- Forms the left half of the fork that holds a robot's elbow.
- Datum: the elbow axis; x points forward, y up (mm).
- Its inner face lies on the arm's side plate, which has 6.6 mm holes for M6 screws, threaded into the web behind it, at (−304, 38), (−256, 38), (−193, 26), (−193, −36), (−142, −17) and (−266, −24), and 6 mm dowels at (−310, −32) and (−150, 30).
- Elbow bearing: 30 × 55 × 13, put in from the inner face. Its axle is hollow, bore 18, and open on the outside.
- A plastic cap covers the elbow, with M3 screws at (−58, ±36) and (38, 0).
- Customers may add a line into the axle: up to 8 diameter from the plate's rear, or up to 4 from M8 ports at (−303, 0) and (−282, 0). Round the ports are four spare M3 threads, at (−316, ±13) and (−270, ±13).
- Load: about 4 kN along the plate, in a brake stop.
- In full view; 60 a year.

The bearing sets the thickness: a 13 mm seat and a 2 mm lip make 15 mm. With 4 kN the stress beside the bearing is only about 5 MPa, so 6061-T6 plate is ample.

The outline is drawn round two circles, of 57 mm radius at the rear and 52 mm at the elbow. It covers all the screws and leaves a rim round the bearing.

Seat, dowel holes and line way are all milled from the inner face, so the elbow's place follows from the dowels. The way is a groove 18 mm wide and 10 mm deep. It leaves 5 mm of metal for the two M8 port threads. Their core is about 6.6 mm, so an 8 mm line has to come from the rear. Near the elbow it breaks through to the outside, where a line can turn into the axle under the cap.

The six M6 heads are sunk. The plate is then turned over for the outer face, which gets a 5 mm chamfer and a coloured powder coat. At the rear, the chamfer alone would run out on the floor of the groove and leave a 45° knife edge, 18 mm long, where a line goes in. It could cut a line or a hand, so the metal over the groove is filed back 3 mm there, to where it is over 2 mm thick, and its edge on the groove's floor is rounded to a radius of 1 mm before the plate is coated.

CAD program (build123d, mm):

```python
"""Left fork plate."""

import math
from build123d import *

SIDE_OUT = 57
FORK_OUT = 72
PITCH = {3: 0.5, 4: 0.7, 5: 0.8, 6: 1, 8: 1.25, 10: 1.5, 12: 1.75}
CLEAR = {3: 3.4, 4: 4.5, 5: 5.5, 6: 6.6, 8: 9, 10: 11, 12: 13.5}  # ISO 273
COUNTERBORE = {3: 6.5, 4: 7.5, 5: 9.5, 6: 11, 8: 15, 10: 18}
BEARINGS = {"3004": (20, 27, 42, 16), "6004": (20, 27, 42, 12), "6006": (30, 38, 55, 13), "6804": (20, 23.8, 32, 7), "6805": (25, 28.8, 37, 7),
            "NUP204": (20, 30, 47, 14), "NUP205": (25, 35, 52, 15)}
LEAD_IN, DOWEL, DOWEL_FIT, PRESS_FIT = 0.5, 6, 0.01, 0.02
FORK_CENTRES = 318
FORK_REAR_R = 57
FORK_FRONT_R = 52
FORK_SCREWS = [(-304, 38), (-256, 38), (-193, 26), (-193, -36), (-142, -17), (-266, -24)]
FORK_DOWELS = [(-310, -32), (-150, 30)]
FORK_PLUGS = [(-303, 0), (-282, 0)]
FORK_FIXINGS = [(x, y) for x in (-316, -270) for y in (-13, 13)]  # spare M3 threads round the M8 ports
ELBOW_CAP_SCREWS = [(-58, -36), (-58, 36), (38, 0)]
GROOVE_W = 18
GROOVE_DEPTH = 10
MOUTH_BACK, MOUTH_R = 3, 1  # at the groove's rear mouth the metal over it is filed back, and its edge rounded
UP = (0, 0, 1)
DOWN = (0, 0, -1)
CUT = Mode.SUBTRACT
ORIGIN = [(0, 0)]


def polar(radius, angle, about=(0, 0)):
    return (about[0] + radius * math.cos(math.radians(angle)), about[1] + radius * math.sin(math.radians(angle)))


def heading(a, b):
    return math.degrees(math.atan2(b[1] - a[1], b[0] - a[0]))


def at_z(z, points=ORIGIN):
    return [(x, y, z) for x, y in points]


def outline(*circles):
    """The outline drawn taut round circles (x, y, radius), anticlockwise; a negative radius is a hollow."""
    tangents = []
    for a, b in zip(circles, circles[1:] + circles[:1]):
        out = heading(a, b) - math.degrees(math.acos((a[2] - b[2]) / math.dist(a[:2], b[:2])))
        tangents.append((polar(a[2], out, a), polar(b[2], out, b), polar(1, out + 90)))
    with BuildSketch() as sketch:
        with BuildLine():
            for (start, end, way), following in zip(tangents, tangents[1:] + tangents[:1]):
                Line(start, end)
                if math.dist(end, following[0]) > 1e-6:
                    TangentArc(end, following[0], tangent=way)
        make_face()
    return sketch.sketch


def slab(sketch, start, end, mode=Mode.ADD, plane=Plane.XY):
    """Extrudes a sketch between two levels of a plane."""
    extrude(plane.offset(start) * sketch, amount=end - start, dir=plane.z_dir, mode=mode)


def facing(points, out):
    return [Plane(origin=point, z_dir=out).location for point in points]


def holes(points, out, d, depth, sink=0):
    """Holes from points on a face that looks along out; sink is the depth of a 90 degree countersink."""
    with Locations(*facing(points, out)):
        Cylinder(d / 2, depth, align=(Align.CENTER, Align.CENTER, Align.MAX), mode=CUT)
        if sink:
            Cone(d / 2, d / 2 + sink, sink, align=(Align.CENTER, Align.CENTER, Align.MAX), mode=CUT)


def seats(points, out, d, depth):
    """Fitted bores with a lead-in."""
    holes(points, out, d, depth, LEAD_IN)


def tapped(points, out, size, depth, through=False):
    holes(points, out, size, depth)
    if not through:
        holes(points, out, round(size - PITCH[size] + 0.01, 1), depth + 2 * PITCH[size])


def counterbored(points, out, size, depth, head=None):
    holes(points, out, CLEAR[size], depth)
    holes(points, out, COUNTERBORE[size], head or size + 0.5)


def bearing_seat(size):
    """Diameter (N7) and depth."""
    return BEARINGS[size][2] - PRESS_FIT, BEARINGS[size][3]


def make_right_fork_plate():
    thick = FORK_OUT - SIDE_OUT
    with BuildPart() as plate:
        slab(outline((-FORK_CENTRES, 0, FORK_REAR_R), (0, 0, FORK_FRONT_R)), 0, thick)
        chamfer(plate.faces().sort_by(Axis.Z)[-1].outer_wire().edges(), 5)
        holes(at_z(0), DOWN, 48, thick)
        seats(at_z(0), DOWN, *bearing_seat("6006"))
        slab(outline((-FORK_CENTRES - FORK_REAR_R, 0, GROOVE_W / 2), (-60, 0, GROOVE_W / 2)), 0, GROOVE_DEPTH, CUT)  # wire way
        slab(outline((-80, 0, GROOVE_W / 2), (-46, 0, GROOVE_W / 2)), 0, thick, CUT)
        # the chamfer would leave a knife edge over the groove's rear mouth
        mouth, side = MOUTH_BACK - FORK_CENTRES - FORK_REAR_R, GROOVE_W / 2
        slab(outline((mouth - 9, -side, 0), (mouth, -side, 0), (mouth, side, 0), (mouth - 9, side, 0)), 0, thick, CUT)
        fillet(plate.edges().filter_by(Axis.Y), MOUTH_R)
        counterbored(at_z(thick, FORK_SCREWS), UP, 6, thick)
        seats(at_z(0, FORK_DOWELS), DOWN, DOWEL + DOWEL_FIT, 8)
        tapped(at_z(thick, ELBOW_CAP_SCREWS + FORK_FIXINGS), UP, 3, 8)
        tapped(at_z(thick, FORK_PLUGS), UP, 8, thick - GROOVE_DEPTH, through=True)
    return plate.part


result = mirror(make_right_fork_plate(), Plane.XY)
```
